We need a cover for the toothed belt that drives a conveyor's roller, so that nobody gets a finger or sleeve into it. Sixty a year.

Datum is the motor's axis at the outer face of its 6 mm steel bracket. The roller's axis is parallel, 224 mm away. Both pulleys have 68 mm flanges and stand 4 to 32 mm off the face; the washers on their ends reach 40 mm. The belt is 20 mm wide and runs on 24 teeth of 8 mm pitch. The bracket has two M5 threads on the line between the axes, 85 and 130 mm from the motor. They lie between the belt's two runs. The bracket ends short of the roller. Beyond it, the conveyor's rail and bearing block stand 6 mm behind the datum face. Below them, from 109 to 187 mm along the line from the motor, nothing stands behind the belt's lower run.

The pulleys turn at about 95 rpm. The cover must come off with one key, and has to survive a knock from a passing worker.

Sixty covers a year don't pay for a mould, so this one is printed in PETG. It is a shell with round ends, 306 x 82 x 46 mm, with 2.5 mm solid walls. It prints on its outer face, so the walls and bosses grow upward without support.

Inside, the radius is 38.5 mm, which leaves 4.5 mm round the pulley flanges. The cavity is 43.5 mm deep and clears the end washers by 3.5 mm.

Two 16 mm bosses stand between the belt's runs and reach from the face to the bracket. They stiffen the broad face against a knock. The M5 countersunk screws sit deep inside them, on a foot about 7 mm thick. An M5 x 12 therefore reaches 5 mm into the bracket, and the key goes in through the boss.

The cover has no back of its own, as that couldn't pass the belt when the cover goes on. The bracket has to serve as its back, and is too short for that. Past its edge, an opening 78 mm long and up to 25 mm wide is left behind the belt's lower run, and a hand under the rail reaches the running belt through it. I therefore ask the bracket's designer to carry its 6 mm plate on to 200 mm from the motor, from 10 to 41 mm below the line between the axes. The cover's rim lies on this strip, which passes 4 mm behind the roller's pulley. On a bracket without it, the cover doesn't keep fingers out. The rest of the rim past the bracket stands 6 mm off rail and block. A fingertip goes less than 10 mm into such a gap, and the belt lies 12 mm in.

CAD program (FreeCAD, mm):

```python
"""Belt guard."""

import FreeCAD as App
import Part
from FreeCAD import Vector

CLEAR = {3: 3.4, 4: 4.5, 5: 5.5, 6: 6.6, 8: 9, 10: 11, 12: 13.5}
SUNK_HEAD = 2.24  # ISO 10642: head diameter over thread diameter
BELT_PITCH = 8
GUARD_R = 41
GUARD_WALL = 2.5
DRIVE_CENTRES = 28 * BELT_PITCH
GUARD_H, GUARD_BOSSES, GUARD_FOOT = 46, (85, 130), 7


def slot(radius, height):
    a, b = Vector(0, -radius, 0), Vector(DRIVE_CENTRES, -radius, 0)
    c, d = Vector(DRIVE_CENTRES, radius, 0), Vector(0, radius, 0)
    wire = Part.Wire([
        Part.LineSegment(a, b).toShape(),
        Part.Arc(b, Vector(DRIVE_CENTRES + radius, 0, 0), c).toShape(),
        Part.LineSegment(c, d).toShape(),
        Part.Arc(d, Vector(-radius, 0, 0), a).toShape(),
    ])
    return Part.Face(wire).extrude(Vector(0, 0, height))


def sunk(size):
    return round(SUNK_HEAD * size, 2)


bosses = [(s, 0) for s in GUARD_BOSSES]

guard = slot(GUARD_R, GUARD_H)
guard = guard.cut(slot(GUARD_R - GUARD_WALL, GUARD_H - GUARD_WALL))
top_edges = [e for e in guard.Edges if e.CenterOfMass.z > GUARD_H - 0.01]
guard = guard.makeChamfer(1, top_edges)

guard = guard.multiFuse([
    Part.makeCylinder(16 / 2, GUARD_H - GUARD_WALL, Vector(x, y, 0)) for x, y in bosses
]).removeSplitter()

head_r = sunk(5) / 2 + 0.2
hole_r = CLEAR[5] / 2
seat_z = GUARD_FOOT + 0.2
sink = head_r - hole_r  # 90 degree countersink
for x, y in bosses:
    guard = guard.cut(Part.makeCylinder(head_r, GUARD_H - seat_z, Vector(x, y, seat_z)))
    guard = guard.cut(Part.makeCone(hole_r, head_r, sink, Vector(x, y, seat_z - sink)))
    guard = guard.cut(Part.makeCylinder(hole_r, GUARD_H + 1, Vector(x, y, -1)))

result = guard.removeSplitter()
Part.show(result)
```
